- Ends the upper side of a post insulator and carries a contact arm of a 35 kV outdoor fuse.
- Measure from the face on which the arm lies. The arm is a flat bar 50 mm wide, with two M8 bolts 68 mm apart along its middle line. Their nuts go on the insulator's side.
- A 36 mm glass-epoxy rod stands square to that face, centred between the bolts, and ends 8 mm short of it.
- The insulator's moulded cover closes round a 44 mm neck, between 35 and 50 mm from the face.
- The arm bends the joint in the plane of the two bolts, with an estimated 115 Nm each time the fuse tube falls against its stop.
- It weathers outdoors near the sea for decades. One man carries the whole fuse up a pole, so weight counts.
- Two per fuse, 6,000 a year.

All the bending lies in the plane of the two bolts, so the flange is long in that direction only: an oval of 90 × 52 mm under the 50 mm bar. A round flange of 90 mm would add 2,260 mm² × 7 mm, or 0.12 kg, to each fitting.

At 115 Nm a bolt pulls with 115 / 0.068 = 1.7 kN, 12 mm outside the neck. Across the flange, 52 mm wide and 7 mm thick, that gives about 48 MPa.

Bolts 68 mm apart leave the nuts' corners 3 mm clear of the fillet round the neck, and 6.5 mm of metal outside each 9 mm hole.

The neck is a thin sleeve, so that it can be crimped on the rod: 44 mm outside and 36.1 mm inside, with a 1 mm lead at the mouth. The socket stops 8 mm from the arm's face.

Oval flange and neck come in one investment casting. The seat is machined before it is galvanised, the bore afterwards: some 0.07 mm of zinc on the wall would narrow 36.1 mm to 35.96 mm, and the 36 mm rod wouldn't go in. The rod and the moulded cover keep the weather from the bare bore.

The model, in CadQuery:

```python
"""Head fitting."""

import cadquery as cq

M8_HOLE = 9
NECK_D = 44
NECK_H = 50
ROD_D, ROD_START, SOCKET_PLAY, SOCKET_LEAD = 36, 8, 0.1, 1  # crimping takes up the play
HEAD_L, HEAD_W, HEAD_T, HEAD_PITCH = 90, 52, 7, 68
SOCKET_R = (ROD_D + SOCKET_PLAY) / 2
HEAD_HOLES = [(s * HEAD_PITCH / 2, 0) for s in (-1, 1)]
flange = cq.Workplane("XY").slot2D(HEAD_L, HEAD_W)
t = HEAD_T
holes = HEAD_HOLES
hole_d = M8_HOLE

fitting = (
    flange.extrude(t)
    .faces(">Z").edges().fillet(1.5)
    .union(cq.Workplane("XY").circle(NECK_D / 2).extrude(NECK_H))
    .edges(cq.selectors.NearestToPointSelector((0, 0, t))).fillet(1.2)
    .faces(">Z").workplane(origin=(0, 0, NECK_H))
    .cskHole(2 * SOCKET_R, 2 * (SOCKET_R + SOCKET_LEAD), 90, depth=NECK_H - ROD_START)
    .faces("<Z").workplane(origin=(0, 0, 0))
    .pushPoints(holes)
    .hole(hole_d)
)

result = fitting
```
